- First gear of a servo's reduction train, fixed on the motor's shaft.
- Datum: a step on the motor shaft, z = 0.
- Motor shaft above the step: 3.175 mm across, 2.8 mm over its flat, 5 mm long.
- Mating wheel: 62 teeth, module 0.4, pressure angle 20°, shift −0.4, face from z = 0.5 to 4.5, centre distance 15.0 mm.
- Up to 7,000 rpm and 0.158 N·m, with frequent reversals; grease lubrication.
- 600 a year.

This gear turns fastest in the train, so its flanks need a hard case: 16MnCr5, turned, broached, hobbed and case-hardened.

The wheel and centre distance settle the tooth count: 2 × 15 / 0.4 − 62 = 13. A shift of +0.4 answers the wheel's −0.4 and prevents undercut. The tips are shortened by 0.04 mm, to 6.24 mm diameter, which keeps a wider land for the hardened case.

The bore is a D of 3.2 mm. Its flat takes the torque, and the 0.025 mm play round the shaft holds retaining compound. A keyway would not fit, as only 0.66 mm of wall lies between the bore and the tooth roots. The tooth force is small: 0.158 / 0.0026 = 61 N before the mesh's loss.

The pinion is 5 mm high. It covers the shaft's flat and overlaps the wheel by 0.5 mm on each side, so end float never shortens the contact.

CAD program (build123d, mm):

```python
"""Motor pinion."""

import math
from build123d import *

STAGES = {4: (0.9, 12, 42), 3: (0.6, 12, 51), 2: (0.5, 12, 54), 1: (0.4, 13, 62)}
SHIFT, BACKLASH, PRESSURE_ANGLE = 0.4, 0.04, 20
TOPPING = 0.1  # modules off the pinions' tips, which leaves a land of 0.4 module or more for the case


def polar(centre, radius, angle):
    return centre[0] + radius * math.cos(math.radians(angle)), centre[1] + radius * math.sin(math.radians(angle))


def tip_d(module, teeth, shift):
    return module * (teeth + 2 + 2 * shift - 2 * TOPPING * (shift > 0))


MOTOR_SHAFT_D, MOTOR_SHAFT_FLAT = 25.4 / 8, 2.8  # across the shaft, and over its flat
MOTOR_PINION_H = 5
MOTOR_PINION_BORE = 3.2


def gear_outline(module, teeth, shift, between=None, thinning=BACKLASH):
    """Involute teeth, the first one on +x. between: the two diameters that a spline of these teeth is cut down to."""
    alpha = math.radians(PRESSURE_ANGLE)
    base = module * teeth / 2 * math.cos(alpha)
    root, tip = (d / 2 for d in between or (module * (teeth - 2.5 + 2 * shift), tip_d(module, teeth, shift)))
    involute = lambda angle: math.tan(angle) - angle
    at_base = (math.pi / 2 + 2 * shift * math.tan(alpha) - thinning / module) / teeth + involute(alpha)
    half = lambda r: math.degrees(at_base - involute(math.acos(min(base / r, 1))))
    start = base if base - root > 0.05 else root
    radii = [start + (tip - start) * f for f in (0, 0.15, 0.4, 0.7, 1)]
    with BuildSketch() as outline:
        with BuildLine():
            for k in range(teeth):
                at = lambda r, angle: polar((0, 0), r, 360 * k / teeth + angle)
                for side in (-1, 1):
                    Spline(*[at(r, side * half(r)) for r in radii])
                    if start > root:
                        Line(at(root, side * half(start)), at(start, side * half(start)))
                ThreePointArc(at(tip, -half(tip)), at(tip, 0), at(tip, half(tip)))
                ThreePointArc(at(root, half(start)), at(root, 180 / teeth), at(root, 360 / teeth - half(start)))
        make_face()
    return outline.sketch


def flatted(d):
    """The section of the motor's shaft, or of a hole for it; the flat faces +x."""
    with BuildSketch() as section:
        Circle(d / 2)
        with Locations((d / 2 - MOTOR_SHAFT_D + MOTOR_SHAFT_FLAT, 0)):
            Rectangle(d, d, align=(Align.MIN, Align.CENTER), mode=Mode.SUBTRACT)
    return section.sketch


with BuildPart() as pinion:
    extrude(gear_outline(*STAGES[1][:2], SHIFT), amount=MOTOR_PINION_H)
    extrude(flatted(MOTOR_PINION_BORE), amount=MOTOR_PINION_H, mode=Mode.SUBTRACT)

result = pinion.part
```
